Between the drive housing of a belt axis and the block on its base stands one plate. It joins them in line and closes the end of the body.

From the drive shaft's height on the centre line:
- Housing on one side: 56 mm wide, with four M5 threads 22.5 mm out and 16 mm up and down, and two pressed 5 mm dowels 22.5 mm out, at shaft height.
- Block on the other side, 112 mm wide, from 26 mm below to 32 mm above. Its screws and the dowels pass through the plate.
- Belt 25 mm wide, its runs reaching 17 mm up and down.
- Body end to cover: base 136 mm wide, down to 48 mm below; lid 3 mm thick, up to 39 mm above as far as 32 mm out, then falling to 36 mm at its edges, 60 mm out.
- Beside the housing, 1 to 1.5 mm off the plate: on one side a cap, out to 51 mm from the centre line; on the other a cover that hides the plate.
- Belt pull of 520 N presses the housing on.
- The installer's earth wire ends here, and earths the anodised housing and block through bare joint faces.
- 1,500 a year.

Housing and block are lined up through this plate, so both its faces must be flat and parallel. It is milled from 6061-T6 plate, 12 mm thick.

The outline is 136 mm wide and 86.5 mm high, as the whole end is to be covered. A height of 78 mm, 39 mm up and down from the shaft, would leave the bottom 9 mm of the base's end bare, and a top that steps down 3 mm at 31 mm out would let the lid's own end show beside the step, 3 mm high at most. So the plate reaches down to 47.5 mm below the shaft, and its top follows the lid's: 39 mm up as far as 32 mm out, then falling to 36 mm at 60 mm out. Only the last 0.5 mm of the base's end stays bare, to keep the plate off the machine bed. A 30 x 48 mm window passes the belt with 2.5 mm at each edge and 7 mm above and below.

Four 5.5 mm holes clear the tie screws. One dowel has a reamed round hole. The other has a slot 0.5 mm longer than wide that points at the first, so the pair locates the plate without fighting over the distance between pins. Both have their 0.4 mm lead-in on the housing's face, as the plate goes onto the pins with that face first. Lead-ins on the block's face would leave two sharp mouths to find the pins, with 0.01 mm to spare at each side.

An M4 thread for the earth screw sits 60 mm out and 28 mm down, on the side of the housing's cap, where an 8 mm washer stays 5 mm clear of the cap. The plate is anodised, but this thread, the seat round it and both joint faces stay bare, or the earth wire may not reach the housing and the motor on it.

The part in FreeCAD (millimetres):

```python
"""End plate, laid flat: x runs across the body, y up from the drive shaft's height, z from the housing's face to the block's."""

import FreeCAD as App
import Part
from FreeCAD import Vector

BASE_W = 136
AXIS_Z = 48
TIE_GRID = (45, 32)
DOWEL_D = 5
DOWEL_FIT = 0.02
DOWEL_SLACK = 0.5  # the second pin of each pair stands in a slot this much longer than wide
SEAM = 0.5  # the plate ends this much short of the machine bed
LID_W, LID_TOP, LID_FLAT, LID_FALL = 120, 87, 64, 3  # its top, up from the machine bed, falls from the flat to the edges
END_PLATE_T, END_PLATE_R = 12, 2
ROOM_W, ROOM_H, ROOM_R = 30, 48, 4
EARTH_Y, EARTH_Z = 60, 20  # earth thread: out from the centre line, and up from the machine bed like AXIS_Z
LEAD_IN = 0.4
CLEAR = {3: 3.4, 4: 4.5, 5: 5.5, 6: 6.6}


def grid(w, h):
    return [(i * w / 2, j * h / 2) for i, j in ((-1, -1), (1, -1), (1, 1), (-1, 1))]


def row(pitch, count, middle=0):
    return [middle + pitch * (k - (count - 1) / 2) for k in range(count)]


def drill(x, y, d):
    return Part.makeCylinder(d / 2, END_PLATE_T, Vector(x, y, 0))


def dowel_slot(x, y, width):
    a, r = DOWEL_SLACK / 2, width / 2
    slot = Part.Wire([
        Part.LineSegment(Vector(x - a, y - r, 0), Vector(x + a, y - r, 0)).toShape(),
        Part.Arc(Vector(x + a, y - r, 0), Vector(x + a + r, y, 0), Vector(x + a, y + r, 0)).toShape(),
        Part.LineSegment(Vector(x + a, y + r, 0), Vector(x - a, y + r, 0)).toShape(),
        Part.Arc(Vector(x - a, y + r, 0), Vector(x - a - r, y, 0), Vector(x - a, y - r, 0)).toShape(),
    ])
    return Part.Face(slot).extrude(Vector(0, 0, END_PLATE_T))


def end_plate_blank():
    bottom, top = SEAM - AXIS_Z, LID_TOP - AXIS_Z
    half = [(BASE_W / 2, bottom), (BASE_W / 2, top - LID_FALL), (LID_W / 2, top - LID_FALL), (LID_FLAT / 2, top)]
    points = [Vector(y, z, 0) for y, z in half + [(-y, z) for y, z in reversed(half)]]
    blank = Part.Face(Part.makePolygon(points + points[:1])).extrude(Vector(0, 0, END_PLATE_T))
    corners = [e for e in blank.Edges
               if abs(abs(e.CenterOfMass.x) - BASE_W / 2) < 1e-4
               and abs(e.CenterOfMass.z - END_PLATE_T / 2) < 1e-4
               and e.CenterOfMass.y > 0]
    blank = blank.makeFillet(END_PLATE_R, corners)  # the lower corners stay square, to cover the base's
    room = Part.makeBox(ROOM_W, ROOM_H, END_PLATE_T, Vector(-ROOM_W / 2, -ROOM_H / 2, 0))
    room = room.makeFillet(ROOM_R, [e for e in room.Edges if abs(e.CenterOfMass.z - END_PLATE_T / 2) < 1e-4])
    return blank.cut(room)


first, second = row(TIE_GRID[0], 2)

holes = [drill(x, y, CLEAR[5]) for x, y in grid(*TIE_GRID)]  # tie screws
holes += [drill(first, 0, DOWEL_D + DOWEL_FIT), dowel_slot(second, 0, DOWEL_D + DOWEL_FIT)]  # the pins stand in the housing
holes.append(drill(EARTH_Y, EARTH_Z - AXIS_Z, 4))  # earth terminal

plate = end_plate_blank().cut(Part.makeCompound(holes))

# lead-ins of the dowel seats, on the housing's face
rims = [e for e in plate.Edges
        if abs(e.CenterOfMass.z) < 1e-4
        and any(e.CenterOfMass.distanceToPoint(Vector(x, 0, 0)) < DOWEL_D for x in (first, second))]
plate = plate.makeChamfer(LEAD_IN, rims)

result = plate
Part.show(result)
```
